Could you do the small plate that names the axes on a gantry's carriage? Operators read it from outside the fence. The lettering is a film that we stick on afterwards.

It goes on the flat, painted front of a steel carriage plate. The free area is 130 × 130 mm, bounded by roller blocks, grease hoses and the plate's edge, and nothing may stick out far enough to catch a hose. Two M8 holes, one 34 mm above the other, come through the plate there, 121 mm from its right edge; their screws go in from behind and end below the surface, so the sign may cover them. The carriage travels at 2 m/s and may brake at 7 m/s². Don't put new holes in the carriage plate. The air carries oil mist. 25 a year.

With no holes allowed, the sign is glued, so it should be light and flat. It is a 120 × 78 mm rectangle of 1 mm 5052 aluminium and weighs about 25 g. Braking at 7 m/s² pulls on the glue with less than 0.2 N.

The 120 mm length uses most of the 130 mm available, for the largest letters, and leaves a margin for placing it by hand. Glue it 7 to 10 mm in from the plate's right edge: its left end then covers both M8 holes by at least 2 mm, where closer to the edge it would leave them half open beside the glue. At 1 mm thick it gives a hose nothing to catch on, and 3 mm corner radii keep the corners from lifting or scratching.

The blank is laser-cut, since a punching tool would not pay for 25 pieces, and powder-coated to give the film a smooth, oil-resistant ground.

The model, in CadQuery:

```python
"""Axis sign."""

import cadquery as cq

SIGN = (120, 78, 1)


def slab(length, width, thickness, radius=3):
    return (
        cq.Workplane("XY")
        .rect(length, width)
        .extrude(thickness)
        .edges("|Z")
        .fillet(radius)
    )


sign = slab(*SIGN)

result = sign
```
